- Carries all control electrics, about 5.5 kg, and their steel hood, about 2 kg, behind a medical backrest. It may lie face down or stand upright.
- Datum: midway between two rails, level with the lower rail screws; sizes as (across, up).
- Rails: M5 threads at (±180, 0) and (±180, 450), in welded tubes that vary a little.
- Cases, each with two M4 screws one above the other, as (across, up, pitch): (±121, 130, 112), (-84, 130, 112), (80, 130, 112), (-114, 325, 202), (-69, 265, 82), (-69, 375, 102), (0, 275, 102), (8, 420, 142), (97, 325, 202), (-96, 465, 52), (97, 465, 52).
- Circuit board: M3 at 100 x 90, centred on (0, 130).
- Hood: M4 at (±156, 55) and (±156, 475). Cable entry: M4 at (±58, 5).
- Earth: M5 at (132, 37) and (152, -1).
- A cross tube ends at -30. Another, its corners rounded to 5, lies against the tray's back from 495 to 525.
- All screws go in from the open side. 150 a year.

Every item fixes from one side, while the back is shut off by the backrest. The tray therefore carries its own threads: 30 clinch nuts M4, two M5 for earth, and four clinch standoffs for the board. Clinching needs ductile sheet, so the plate is 2 mm galvanised DX51D.

It stays flat, 390 x 540 mm. Face down, it hangs from its four rail screws. The cases and the folded hood that are screwed to it stiffen it, so it has no folded edges of its own. Its sag is to be tested.

The laser cuts the outline, and the holes for nuts and standoffs are drilled to size. The four holes at the rails are 6.6 mm for M5 screws, which takes up the scatter of the welded tubes. The lower edge lies 15 mm below the datum, clear of the lower cross tube. The top nuts reach 495, where the upper tube begins: its rounded corner leaves them 0.9 mm, and the holes at the rails let the tray sit 0.8 mm lower if that tube is welded low. The zinc is left unpainted, so earth terminals seat on bare metal.

The model, in FreeCAD:

```python
"""Electrics tray.

x runs to the patient's left and y up the backrest; the brief's datum lies at y = 1195.
The open side is z = 0. Nuts and standoffs are pressed in from the back, z = 2.
"""

import FreeCAD as App
import Part
from FreeCAD import Vector

SIDES = (-1, 1)  # the patient's right and left
CLEAR = {3: 3.4, 4: 4.5, 5: 5.5, 6: 6.6, 8: 9, 10: 11, 12: 13.5}  # ISO 273 clearance holes
CLINCH = {4: (5.4, 7.9), 5: (6.4, 8.7)}  # shank and body of self-clinching nuts
BACK_X = 180
DECK_T, DECK_X, DECK_U, DECK_SCREWS = 2, 195, (1180, 1720), (1195, 1645)
HOOD_SCREWS = [(side * 156, u) for side in SIDES for u in (1250, 1670)]
NEAR_ROW = 1325
FAR_ROW = 1520
LAST_ROW = 1660
TRAY_EARTHS = ((132, 1232), (152, 1194))
ENTRY_SCREWS = [(side * 58, 1200) for side in SIDES]
UNITS = {  # places, then width, length and height
    "Servo driver": ([(side * 121, NEAR_ROW) for side in SIDES], (34, 100, 66)),
    "Safety relay": ([(-84, NEAR_ROW)], (23, 100, 66)),
    "Mains terminal": ([(80, NEAR_ROW)], (34, 100, 45)),
    "Battery": ([(-114, FAR_ROW)], (50, 190, 60)),
    "Logic supply": ([(-69, FAR_ROW - 60)], (32, 70, 36)),
    "Brake chopper": ([(-69, FAR_ROW + 50)], (32, 90, 60)),
    "Control box": ([(0, FAR_ROW - 50)], (80, 90, 65)),
    "Actuator supply": ([(8, LAST_ROW - 45)], (86, 130, 43)),
    "Servo supply": ([(97, FAR_ROW)], (82, 190, 54)),
    "Backup module": ([(-96, LAST_ROW)], (86, 40, 66)),
    "Drive contactor": ([(97, LAST_ROW)], (58, 40, 60)),
}
UNIT_FOOT = 12
PCB_AT = (0, NEAR_ROW)
PCB_HOLES = (100, 90)


def unit_screws(place, size):
    return [(place[0], place[1] + side * (size[1] + UNIT_FOOT) / 2) for side in SIDES]


def holes(spots, diameter):
    return [Part.makeCylinder(diameter / 2, DECK_T + 2, Vector(x, y, -1)) for x, y in spots]


DECK_NUTS = [*HOOD_SCREWS, *ENTRY_SCREWS, *[spot for places, size in UNITS.values() for place in places for spot in unit_screws(place, size)]]

tray = Part.makeBox(2 * DECK_X, DECK_U[1] - DECK_U[0], DECK_T, Vector(-DECK_X, DECK_U[0], 0))
tray = tray.makeFillet(6, [e for e in tray.Edges if e.BoundBox.ZLength > DECK_T / 2])

tray = tray.cut([
    *holes([(side * BACK_X, u) for side in SIDES for u in DECK_SCREWS], CLEAR[6]),  # wide for M5, since the rails are welded
    *holes(DECK_NUTS, CLINCH[4][0]),
    *holes(TRAY_EARTHS, CLINCH[5][0]),
    *holes([(PCB_AT[0] + i * PCB_HOLES[0] / 2, PCB_AT[1] + j * PCB_HOLES[1] / 2) for i in SIDES for j in (-1, 1)], 4.2),  # M3 clinch standoffs
])

result = tray
Part.show(result)
```
